- Lies on each end of a motor's stator stack, keeps the winding off the steel and guides the wire. Two per motor, 20,000 a year.
- Datum: end face of the stack, on its axis.
- Stack: 60 mm bore, 12 parallel teeth 8 mm wide. Slots run from 31.6 to 44.5 mm radius, with 3 mm mouths toward the bore.
- Slot liners, 0.5 mm thick, stand 2 mm out of the stack.
- Each tooth gets 36 turns of 0.9 mm enamelled wire, wound in place by a needle that travels through the slot mouths. The coil lies between 32.6 and 42.8 mm radius and ends 8.5 mm above the stack.
- A housing bore of 98 mm surrounds it; a 58.6 mm rotor passes through.
- Takes winding tension, motor heat and a 310 V supply. Must not feed a flame.

Wire tension on thin walls in a hot motor calls for a stiff, flame-retardant plastic: PA6-GF30 V0, injection moulded. All features rise from one flat face, so a two-plate mould parted at that face is enough.

The base is a 2 mm plate with the same slots as the stack. The liners pass through its full thickness, so no steel shows at the joint. Its bore is 60.6 mm, just behind the tooth tips and well clear of the rotor.

Over each tooth a saddle rises 1 mm with 0.9 mm rounded edges, so the wire does not bend over a sharp corner. A post 1.8 mm thick stops the coil slipping toward the rotor. A ring wall at 95 mm diameter holds it off the housing. Both reach 9 mm, half a millimetre above the coil, and taper by 1° to leave the mould.

The model, in build123d:

```python
"""End insulator."""

import math
from build123d import *

SLOTS, TOOTH_W, SLOT_IN, SLOT_OUT, SLOT_MOUTH, SLOT_CORNER = 12, 8, 31.6, 44.5, 3, 1
INSULATOR_T, INSULATOR_OD, INSULATOR_ID, INSULATOR_WALL, INSULATOR_H = 2, 95, 60.6, 1.8, 9
SADDLE_H = 1  # the rounded end of a tooth, over which the wire bends
COIL_IN = 32.6
COIL_OUT = 42.8


def level(z):
    return Plane.XY.offset(z)


def lean(height, angle):
    return height * math.tan(math.radians(angle))


def section(points):
    """A half section of (radius, z) points, to revolve about z."""
    with BuildSketch(Plane.XZ) as half:
        with BuildLine():
            Polyline(*points, close=True)
        make_face()
    return half.sketch


def span(a0, a1, b0, b1, radius=0.0):
    with BuildSketch() as area:
        with Locations(((a0 + a1) / 2, (b0 + b1) / 2)):
            RectangleRounded(a1 - a0, b1 - b0, radius) if radius else Rectangle(a1 - a0, b1 - b0)
    return area.sketch


def slot_corners(inset=0.0):
    """One slot about the x axis, between parallel teeth."""
    pitch = 180 / SLOTS
    half = lambda x: lean(x, pitch) - (TOOTH_W / 2 + inset) / math.cos(math.radians(pitch))
    near, far = SLOT_IN + inset, SLOT_OUT - inset
    return [(near, -half(near)), (far, -half(far)), (far, half(far)), (near, half(near))]


def slot(inset=0.0):
    with BuildSketch() as one:
        Polygon(*slot_corners(inset), align=None)
        fillet(one.vertices(), SLOT_CORNER - inset)
    return one.sketch


def toothed_ring(outside, bore):
    shape = slot()
    with BuildSketch() as ring:
        Circle(outside / 2)
        Circle(bore / 2, mode=Mode.SUBTRACT)
        with PolarLocations(0, SLOTS, 180 / SLOTS):
            add(shape, mode=Mode.SUBTRACT)
        with PolarLocations(SLOT_IN - 1, SLOTS, 180 / SLOTS):
            Rectangle(4, SLOT_MOUTH, mode=Mode.SUBTRACT)
    return ring.sketch


outer, draft = INSULATOR_OD / 2, lean(INSULATOR_H - INSULATOR_T, 1)
with BuildPart() as saddle:
    extrude(level(INSULATOR_T) * span(COIL_IN - 0.5, COIL_OUT, -TOOTH_W / 2, TOOTH_W / 2), SADDLE_H)
    fillet(saddle.edges().group_by(Axis.Z)[-1].filter_by(Axis.X), 0.9 * SADDLE_H)
with BuildPart() as insulator:
    extrude(toothed_ring(INSULATOR_OD, INSULATOR_ID), INSULATOR_T)
    # a wall behind the coils and a post in front of each
    revolve(section([(outer - INSULATOR_WALL, INSULATOR_T), (outer, INSULATOR_T), (outer - draft, INSULATOR_H), (outer - INSULATOR_WALL + draft, INSULATOR_H)]), Axis.Z)
    with BuildSketch(level(INSULATOR_T)):
        with PolarLocations(COIL_IN - 0.2 - INSULATOR_WALL / 2, SLOTS):
            Rectangle(INSULATOR_WALL, TOOTH_W - 0.6)
    extrude(amount=INSULATOR_H - INSULATOR_T, taper=1)
    with PolarLocations(0, SLOTS):
        add(saddle.part)

result = insulator.part
```
